Two folding blades are held between a hub and this upper part, on each of a drone's four motors. The aircraft are built at 120 a year, so 480 are needed.

Datum: rotor axis, z = 0 at this part's underside, which rests on the hub's pillar and on two blade sleeves.
- Four M4 x 30 button-head screws, heads 7.6 mm across and 2.2 mm high, on a rectangle 23 x 15 mm. Their threads begin 21.6 mm below the datum and need at least 5 mm of engagement.
- Two M5 x 25 button-head bolts at x ±33, on which the blades turn. Their threads begin 13.6 mm below the datum and also need 5 mm.

Each blade pulls outward with 2.65 kN at 4,500 rpm, centred 6 mm below this part and 7.6 mm above the hub. Rain, and hands folding the blades.

The two screw lengths set the thickness. An M5 x 25 bolt through 6 mm of cap still reaches 5.4 mm into its thread. An M4 x 30 screw through 6 mm would reach only 2.4 mm, so its head has to sit lower. Two grooves, 8.4 mm wide and 3 mm deep, each take two heads. That leaves a 3 mm floor, gives 5.4 mm of thread, and hides the heads below the surface.

The cap takes 56% of a blade's pull, 1.48 kN. On 5 x 6 mm at the bolt that is 49 MPa. Across the grooves and screw holes about 105 mm² is left, so the tension there is about 14 MPa.

It is milled from 7075-T6 plate and anodised. The outline is 92 mm long and 32 mm wide in the middle, with rounded ends, and the upper edge has a 1.5 mm chamfer for the hands. A shallow flute runs along the middle.

The model, in build123d:

```python
"""Propeller cap."""

from math import atan2, cos, degrees, radians, sin
from build123d import *

CLEAR = {3: 3.4, 4: 4.5, 5: 5.5}
BLADE_BOLT_R, CLAMP_END_R, CLAMP_MID_W = 33, 13, 32
CAP_T = 6
PROP_SCREWS = (23, 15)
CAP_GROOVE, CAP_GROOVE_DEPTH, CAP_FLUTE, CAP_EDGE = (46, 8.4), 3, (3, 1), 1.5
BLADE_BOLT_HOLE = 5.1
UP = (Align.CENTER, Align.CENTER, Align.MIN)


def polar(r, angle):
    return r * cos(radians(angle)), r * sin(radians(angle))


def corners(length, width, x=0, y=0):
    return [(x + a * length / 2, y + b * width / 2) for a in (-1, 1) for b in (-1, 1)]


def clamp_outline():
    """The oblong of hub and cap: round ends joined by two flat arcs."""
    rise = CLAMP_MID_W / 2 - CLAMP_END_R
    drop = (BLADE_BOLT_R ** 2 - rise ** 2) / (2 * rise)
    x, y = polar(CLAMP_END_R, degrees(atan2(drop, BLADE_BOLT_R)))
    with BuildSketch() as outline:
        with BuildLine():
            for s in (-1, 1):
                ThreePointArc((s * (BLADE_BOLT_R + x), -s * y), (s * (BLADE_BOLT_R + CLAMP_END_R), 0), (s * (BLADE_BOLT_R + x), s * y))
                ThreePointArc((s * (BLADE_BOLT_R + x), s * y), (0, s * CLAMP_MID_W / 2), (-s * (BLADE_BOLT_R + x), s * y))
        make_face()
    return outline.sketch


BLADE_BOLTS = [(BLADE_BOLT_R, 0), (-BLADE_BOLT_R, 0)]

outline = clamp_outline()
with BuildPart() as cap:
    extrude(outline, amount=CAP_T)
    chamfer(cap.edges().group_by(Axis.Z)[-1], CAP_EDGE)
    with BuildSketch(Plane.XY.offset(CAP_T)):
        with Locations([(0, s * PROP_SCREWS[1] / 2) for s in (-1, 1)]):
            SlotOverall(*CAP_GROOVE)
    extrude(amount=-CAP_GROOVE_DEPTH, mode=Mode.SUBTRACT)
    with BuildSketch(Plane.XY.offset(CAP_T)):
        SlotOverall(CAP_GROOVE[0], CAP_FLUTE[0])
    extrude(amount=-CAP_FLUTE[1], mode=Mode.SUBTRACT)
    for points, d in ((corners(*PROP_SCREWS), CLEAR[4]), (BLADE_BOLTS, BLADE_BOLT_HOLE)):
        with Locations(points):
            Cylinder(d / 2, CAP_T, align=UP, mode=Mode.SUBTRACT)

result = cap.part
```
